In a nitrogen evaporator a gas manifold hangs over the sample tubes and is raised and lowered from behind the chamber's back wall. This part carries the manifold and closes its open top. Measure from the manifold's centre; backwards is positive.

- Manifold: 136 mm square, with five gas channels open at the top, each inside an O-ring track 96 mm long between centres and 12 mm wide. M4 threads at x ±61, y -61, 0, 61 and at x 0, y ±61.
- Each channel takes one M5 hose elbow from above.
- Back wall: 99 to 100.2 mm back, with an upright slot 60 mm wide.
- Two ball bushings, 15 mm diameter, at x ±42, and a 10.2 mm screw nut at x 0, all 125.2 mm back.
- An 8 mm lock bolt hangs on it by a 14 mm cross pin, at x 60, y 139.2.
- M3 screws hold each bushing 12 mm before and behind its centre, and the nut 8 mm before and behind.
- M3 screws also hold a flag for the limit sensors, at x -61, y 134.2 and 141.2, and two hose clips, at x ±8, y 142.2.
- Gas at 2 bar; 14 N of weight at the manifold. Needle tips 150 mm below may sway 0.5 mm.
- 200 a year.

A separate lid and bracket would add a joint in the path that aligns the needles. One 8 mm plate of 6061 does both jobs: a 136 mm square over the manifold, an arm 54 mm wide through the 60 mm slot, and a crosshead 136 x 42 mm behind the wall.

Gas sets the thickness. Each O-ring encloses about 1265 mm², so five channels at 2 bar lift with 1265 N, or 158 N for each of eight screws. Taken as a simple strip over 122 mm, the plate bows about 0.08 mm. An O-ring squeezed by 0.4 mm follows that.

The arm's free length is 37 mm. Under 14 N it tilts by about 0.0003 rad, or 0.05 mm at the needle tips, which hang 170 mm below the plate's middle (4 mm of plate, 16 mm of manifold and 150 mm of needle).

Bushing holes are 15.5 mm and the nut's is 10.6 mm, so these parts settle to their rods before they are screwed down. The lock bolt's hole is 9.5 mm, which its pin can't pass. The outline is laser cut; drilling and tapping take one set-up, and anodising follows.

The model, in CadQuery:

```python
"""Carriage."""

import cadquery as cq

T = 1.2
BACK_Y = 220
BLOCK_Y = 121
ROWS = 5
PITCH = 24
LINES = [(i - ROWS // 2) * PITCH for i in range(ROWS)]
MANIFOLD = (136, 136, 16)
CARRIAGE_T = 8
ARM_W = 54
HOSE_XS = (-25, -18, -11, 18, 11)
LID_HOLES = [(x, y) for x in (-61, 61) for y in (-61, 0, 61)] + [(0, -61), (0, 61)]
LIFT_PLATE = (136, 50, 10)
ROD_X = 42
EYE_X = -61
LIFT_Y = BACK_Y + T + LIFT_PLATE[1] / 2
ARM = LIFT_Y - BLOCK_Y
BUSH_HOLES = [(x, y) for x in (-ROD_X, ROD_X) for y in (-12, 12)]
NUT_HOLES = [(0, -8), (0, 8)]
FLAG_HOLES = [(EYE_X, 9), (EYE_X, 16)]
HOSE_CLIP_HOLES = [(-8, 17), (8, 17)]
LOCK = (60, 14)
LOCK_D = 8


carriage = (
    cq.Workplane("XY")
    .rect(*MANIFOLD[:2])
    .extrude(CARRIAGE_T)
    .moveTo(0, ARM / 2)
    .rect(ARM_W, ARM)
    .extrude(CARRIAGE_T)
    .moveTo(0, ARM + 1)
    .rect(MANIFOLD[0], 42)
    .extrude(CARRIAGE_T)
    .edges("|Z")
    .fillet(4)
)

carriage = (
    carriage.faces(">Z")
    .workplane(origin=(0, 0, 0))
    .pushPoints(LID_HOLES)
    .hole(4.5)
    .pushPoints(list(zip(HOSE_XS, LINES)))
    .hole(5)
)

carriage = (
    carriage.faces(">Z")
    .workplane(origin=(0, ARM, 0))
    .pushPoints([(-ROD_X, 0), (ROD_X, 0)])
    .hole(15.5)  # bushings and nut are set to the rods before their screws are tightened
    .pushPoints([(0, 0)])
    .hole(10.6)
    .pushPoints([LOCK])
    .hole(LOCK_D + 1.5)
    .pushPoints(BUSH_HOLES + NUT_HOLES + FLAG_HOLES + HOSE_CLIP_HOLES)
    .hole(3)
)

result = carriage
```
